- Sits on a 12 mm shaft in a robot's wrist, between the inner rings of two ball bearings 12 × 28 × 8, and turns with them.
- Datum: the inner bearing's outward face, z = 0. The other bearing begins at z = 10.
- A shaft seal 16 × 24 × 7 runs on this part, between the bearings.
- The inner rings' shoulders are 17 mm across.
- The stack is clamped endwise by a screw in the shaft's end.
- Speed up to 5,000 rpm, with gear grease on one side of the seal.
- 900 a year.

The seal's lip rubs at π × 16 mm × 83 turns a second = 4.2 m/s, so the track decides the material and the finish. C45 can be hardened, and a separate ring lets the 12 mm shaft stay soft and simple.

The ring is turned and parted off with grinding stock, hardened, then ground in its bore, on its 16 mm outside and on both ends. The ends have to be parallel, because the clamped stack would otherwise bend the shaft.

It is 10 mm long, the gap between the bearings. The bore is 12 F7 (12.016 to 12.034 mm), ground after hardening, with the outside ground true to it. On the shaft's k5 seat (12.001 to 12.009 mm) the ring slips on and is held by its end faces alone. It sits at most 0.017 mm off centre, which gives the seal's lip 0.033 mm of run-out to follow. At 5,000 rpm a lip follows only about 0.1 mm. An easy bore of 12.2 mm would let the ring sit 0.1 mm off centre, and that 0.2 mm of run-out would let grease past.

The ring is pushed through the seal, and sharp edges would cut the lip. So each end has a lead-in on the outside, 1.75 mm long at 30° to the axis, with its corners rounded to 0.2 mm after grinding. That brings the end down to 14 mm, well under the free lip, and leaves a flat 0.9 mm wide against the bearing. The seal begins 1.5 mm from either end and its lip rubs further in, so its track stays whole.

The part in CadQuery (millimetres):

```python
"""Bearing spacer. Here z counts along the shaft from the point where the gears' axes cross; the brief's z = 0 is z = 44."""

import cadquery as cq

SHAFT_D = 12
SEAT_Z = 56
GEAR_BACK = 36

CROSS_BEARINGS = (GEAR_BACK, SEAT_Z - 2)
CROSS_SEAL = (16, 24)
SPACER_BORE = SHAFT_D + 0.025  # 12 F7, drawn at its middle
SPACER_R, SPACER_Z = CROSS_SEAL[0] / 2, (GEAR_BACK + 8, CROSS_BEARINGS[1])
LEAD_HIGH, LEAD_LONG, LEAD_R = 1, 1.75, 0.2  # for the seal's lip, at each end; its corners are rounded after grinding
SPACER = [(SPACER_BORE / 2, SPACER_Z[0]), (SPACER_R - LEAD_HIGH, SPACER_Z[0]), (SPACER_R, SPACER_Z[0] + LEAD_LONG),
          (SPACER_R, SPACER_Z[1] - LEAD_LONG), (SPACER_R - LEAD_HIGH, SPACER_Z[1]), (SPACER_BORE / 2, SPACER_Z[1])]

profile = cq.Sketch().polygon(SPACER + SPACER[:1]).vertices("not <X").fillet(LEAD_R).reset()

result = cq.Workplane("XZ").placeSketch(profile).revolve(360, (0, 0, 0), (0, 1, 0))
```
